Each suction pad of a sheet lifter hangs beside a horizontal arm and is moved along it by hand. This part slides on the arm and carries the pad's stem guide.

Take the arm's centre line as datum, with your part centred on it.
- The arm is 50 mm square steel tube.
- The guide is a vertical steel tube, 30 mm in diameter and 57 mm long, its axis 45 mm to one side.
- On the other side sits an M10 weld nut with a 12.5 mm pilot; a hand knob in it presses on the arm.
- The pad hangs 0.82 kN on the guide, and three times that in the proof test. It must stay up with the knob loose.
- The pad's axis must come within 31 mm of the cap on the arm's end.

1200 a year, for an indoor workshop.

Because the pad must stay up with the knob loose, the part encloses the arm completely. A length of 60 x 60 x 4 square tube does that with 1 mm of play a side, and its flat wall, 30 mm from the arm's centre, puts a 30 mm guide exactly 45 mm out.

The offset load twists the sleeve by 0.82 kN x 45 mm = 37 N m. The four walls take this as a closed box, against the arm's flats. S235 is chosen because guide and nut are welded on.

It is sawn 50 mm long, so it reaches 25 mm toward the cap where 31 is allowed. The only other operation is one 12.6 mm hole in the middle of the wall opposite the guide. It locates the weld nut by its pilot and lets the knob's screw through to the arm.

The model, in FreeCAD:

```python
"""Holder sleeve."""

import FreeCAD as App
import Part
from FreeCAD import Vector

X = Vector(1, 0, 0)
SLEEVE_TUBE = (60, 4, 7)
SLEEVE_HALF = SLEEVE_TUBE[0] / 2
HOLDER_L = 50
WELD_NUT_HOLE = 12.6


def rounded_bar(side, radius, length):
    """A square bar along y, centred on the origin, with rounded long edges."""
    bar = Part.makeBox(side, length, side, Vector(-side / 2, -length / 2, -side / 2))
    return bar.makeFillet(radius, [e for e in bar.Edges if e.BoundBox.YLength > length / 2])


def square_tube(tube, length):
    side, wall, radius = tube
    outer = rounded_bar(side, radius, length)
    inner = rounded_bar(side - 2 * wall, radius - wall, length)
    return outer.cut(inner)


length = HOLDER_L

sleeve = square_tube(SLEEVE_TUBE, length)
hole = Part.makeCylinder(WELD_NUT_HOLE / 2, SLEEVE_TUBE[1], Vector(-SLEEVE_HALF, 0, 0), X)
sleeve = sleeve.cut(hole).removeSplitter()

result = sleeve
Part.show(result)
```
